- Locks a coping saw's swivel sleeve at one of eight angles.
- Datum: the sleeve's axis; all distances run outward from it.
- Sleeve: 90 degree countersunk seats, 3.8 mm across at the surface, 5.97 from the datum. The cones' apex would lie at 4.07, and a 1.5 mm hole continues from each.
- Barrel wall: a 4.2 mm hole from 6 to 8.7.
- Frame arm: M5 x 0.8 thread from 10 to 16.7. The stem can only be fitted through this thread, from the sleeve's side.
- Thumbwheel: its face stands at 20 when locked, with a 3 mm bore 6 deep behind it. Its M3 set screw sits 4 behind the face. It must not slip round, and backs out 2 mm.
- Load: 3 N m of twist on the sleeve, which is 570 N sideways on the cone and as much in thrust.
- Damp and dust. 2,000 a year.

Since the stem enters through an M5 thread, everything behind its own thread must be smaller than that thread's root. So the shank is 4 mm, and the spigot for the wheel is 2.96, with a flat 0.3 mm deep for a set screw.

The tip is a 90 degree cone that fits the seats, cut off to a 1 mm point. It enters the sleeve by 1.4 mm, so 2 mm of back-out clears it.

The side load acts about 4.8 mm from the start of the thread. If the thread alone held the stem, 570 × 4.8 = 2.7 N m would give about 436 MPa in the 4 mm shank, plus 45 from thrust. Stainless 420, tempered to a yield of 600 MPa, covers that, and the barrel's hole backs the tip.

The thread begins 1.4 mm outside the barrel's wall, so it never touches before the cone seats. The stem is turned in two set-ups, the flat is milled, and it is passivated.

The model, in OpenSCAD:

```openscad
// Lock stem. Along z from the apex of its cone, which wedges in a lock seat.

$fn = 96;

FIT = 0.04;
END_GAP = 0.2;  // half of it parts the arm's tip from the barrel's wall
WHEEL_FRONT = -16.7;
TONGUE_X = -8.8;
BORE_D = 12;
PLAY = 0.07;
LOCK_D = 3.8;
STEM_D = 4;
STEM_CHAMFER = 0.4;
STEM_THREAD_D = 5;
STEM_RELIEF = 1.4;
STEM_POINT_D = 1;
// with a flat for the set screw
STEM_SPIGOT_D = 3;
STEM_SPIGOT_L = 5.5;
STEM_FLAT = 0.3;
STEM_FLAT_L = 3.5;
WHEEL_X = -20;
FORK_X = TONGUE_X + END_GAP / 2;
SLEEVE_R = (BORE_D - PLAY) / 2;
LOCK_FLOOR = SLEEVE_R - LOCK_D / 2;
STEM_L = -WHEEL_X + STEM_SPIGOT_L - LOCK_FLOOR;
STEM_THREAD = [-FORK_X + STEM_RELIEF - LOCK_FLOOR, -WHEEL_FRONT - LOCK_FLOOR];
FLAT_X = (STEM_SPIGOT_D - FIT) / 2 - STEM_FLAT;
eps = 0.01;

// A profile of (radius, z), revolved about z.
module turned(points) {
    rotate_extrude() polygon(points);
}

module stem() {
    point = STEM_POINT_D / 2;
    shank = STEM_D / 2;
    major = STEM_THREAD_D / 2;
    spigot = (STEM_SPIGOT_D - FIT) / 2;
    start = STEM_THREAD[0];
    end = STEM_THREAD[1];
    shoulder = STEM_L - STEM_SPIGOT_L;

    turned([
        [0, point], [point, point], [shank, shank],
        [shank, start], [major, start + major - shank],
        [major, end - major + shank], [shank, end],
        [shank, shoulder], [spigot, shoulder],
        [spigot, STEM_L - STEM_CHAMFER], [spigot - STEM_CHAMFER, STEM_L],
        [0, STEM_L]
    ]);
}

module flat() {
    translate([FLAT_X, -STEM_D / 2, STEM_L - STEM_FLAT_L])
        cube([STEM_D, STEM_D, STEM_FLAT_L + eps]);
}

difference() {
    stem();
    flat();
}
```
